A cast cover closes the belt drive on the side of a robot's forearm. Iron dust must stay out; there is no pressure and no liquid. Design the seal between the two machined aluminium faces.

All positions are in mm from the wrist axis, along the forearm and across it. The cover's front is an arc of 58 radius round that axis. Its rear corners have 18 radii, centred 192 back and 28 to either side. Between them each side has a hollow arc of 200 radius, centred 95 back and 246 out, and tangent straights join the arcs. The cover's wall is 4.5 thick at the rim, with a boss at each screw.

Six M4 screws hold it: 180 and 115 back at ±39.5, and 50 back at ±44.5. None is nearer the front. The cover is taken off to tension the belt. We use 400 a year.

The front of the cover settles the material. It reaches 58 + 50 = 108 mm past the last pair of screws, and there is nothing there to press it down. Solid rubber would hold the nose open, so I use soft closed-cell sponge, 1.5 mm thick, which squeezes to about 1 mm under little force and still keeps dust out.

The outline is the cover's own. The band is 4.5 mm wide, like the rim it lies under, and widens to 13 mm pads round the screws. Each pad has a 4.5 mm hole, which leaves 4.25 mm of sponge round the screw and keeps the gasket in place while the cover is offered up.

It is cut from sheet by water jet, which needs no die and cuts the narrow band cleanly. A laser would char the sponge, and one that holds chloroprene, as many do, would give off hydrogen chloride.

The part in FreeCAD (millimetres):

```python
"""Gear cover gasket. X runs forward along the forearm; the wrist axis stands at X = 740, Y = 0."""

import math
import FreeCAD as App
import Part
from FreeCAD import Vector

FOREARM = 740
CLEARANCE = {3: 3.4, 4: 4.5, 5: 5.5, 6: 6.6, 8: 9, 10: 11, 12: 13.5, 16: 18}
GASKET = 1.5


def polar(r, angle, centre=(0, 0)):
    return centre[0] + r * math.cos(math.radians(angle)), centre[1] + r * math.sin(math.radians(angle))


def bearing_of(a, b):
    return math.degrees(math.atan2(b[1] - a[1], b[0] - a[0]))


def inset(circles, by):
    return [(u, v, r - by) for u, v, r in circles]


def flank(a, b):
    """The outward direction of the straight that runs from circle a to circle b."""
    return bearing_of(a, b) - math.degrees(math.acos((a[2] - b[2]) / math.dist(a[:2], b[:2])))


def arcs(circles):
    """Start, middle and end of the arc that the outline makes on each of its circles."""
    found = []
    for a, b, c in zip(circles[-1:] + circles[:-1], circles, circles[1:] + circles[:1]):
        sweep_angle = (flank(b, c) - flank(a, b)) % math.copysign(360, b[2])
        found.append([polar(b[2], flank(a, b) + sweep_angle * t, b) for t in (0, 0.5, 1)])
    return found


def profile(w, circles):
    bows = [[Vector(u, v, w) for u, v in arc] for arc in arcs(circles)]
    edges = []
    for a, b in zip(bows, bows[1:] + bows[:1]):
        edges.append(Part.Arc(*a).toShape())
        edges.append(Part.LineSegment(a[2], b[0]).toShape())
    return Part.Face(Part.Wire(edges))


def slab(circles, a, b):
    """A rounded outline, extruded from a to b."""
    return profile(a, circles).extrude(Vector(0, 0, b - a))


def rods(d, a, b, at):
    return [Part.makeCylinder(d / 2, b - a, Vector(u, v, a)) for u, v in at]


WRIST_CENTRE = (FOREARM, 0)
RIGHT_NOSE = 58
RIGHT_CHEEK = [(*WRIST_CENTRE, RIGHT_NOSE), (645, 246, -200), (548, 28, 18), (548, -28, 18), (645, -246, -200)]
RIGHT_SCREWS = [(x, way * z) for x, z in ((560, 39.5), (625, 39.5), (690, 44.5)) for way in (-1, 1)]
SIDE_WALL = 4.5
SCALLOP = (13, 12)
outline = RIGHT_CHEEK
screws = RIGHT_SCREWS

opening = slab(inset(outline, SIDE_WALL), 0, GASKET)
opening = opening.cut(rods(SCALLOP[0], 0, GASKET, screws))

piece = slab(outline, 0, GASKET)
piece = piece.cut(opening)
piece = piece.cut(rods(CLEARANCE[4], 0, GASKET, screws))

result = piece.removeSplitter()
Part.show(result)
```
